This part closes the upper end of a hydraulic feed cylinder for good. The steel barrel is 350 mm outside and 280 mm in the bore. Its end has a seat of 290 mm diameter, 57 mm deep, whose shoulder slopes inward to meet the bore at 60 mm. Oil at 35 MPa pushes the cap outward with 2,155 kN on every working stroke, and at the lowest head position the piston stops against its inner face. Nothing may stand proud of the barrel's end. We need 24 a year.

Since the cylinder never opens at this end, a welded plug is simpler than a flange with screws. It is turned from S355, which welds to the barrel without trouble.

The inner edge is coned from 280 to 289.8 mm to match the seat's shoulder. The plug therefore finds its depth by itself, and 0.2 mm of play lets it drop in. Above a 2 mm cylindrical land the edge is bevelled at 30° for the remaining 55 mm, to be filled with weld. Oil creeps past the land and presses on the full 290 mm, so shear along the barrel side of that weld is 2,312,000 / (π × 290 × 55) = 46 MPa.

At 60 mm thick the cap lies flush with the barrel's end. As a round plate of 290 mm under 35 MPa it sees 253 MPa in its middle if the edge could turn freely. With its edge held rigid the worst stress lies at the edge, where only the 55 mm of weld carry it: 0.75 × 35 × (145 / 55)² = 182 MPa. The real edge lies between the two.

This bending, not the shear, sets the depth of the weld. With a bevel only 40 mm deep the same sum gives 345 MPa: the weld's root could reach the yield of S355, 335 MPa at this thickness, on every working stroke, and crack.

CAD program (build123d, mm):

```python
"""Barrel cap. A plug on a shoulder in the barrel's end. Its 30 degree bevel is welded full, 55 deep: 46 MPa of shear and at most 182 of bending at 35 MPa of oil.."""

from build123d import *

POINT = 0.3
BARREL_BORE = 280
CAP_T = 60
CAP_SEAT = (290, 57)


def turned(*profile, on=Plane.XY, mode=Mode.ADD):
    """A body of revolution from (diameter, z) corners, about the plane's normal."""
    add(on * Solid.revolve(Face(Wire.make_polygon([(d / 2, 0, z) for d, z in profile])), 360, Axis.Z), mode=mode)


d, land = CAP_SEAT[0] - 0.2, CAP_T - 55
with BuildPart() as part:
    turned((0, 0), (BARREL_BORE, 0), (d, POINT * (d - BARREL_BORE)), (d, land), (d - 63.5, CAP_T), (0, CAP_T))

result = part.part
```
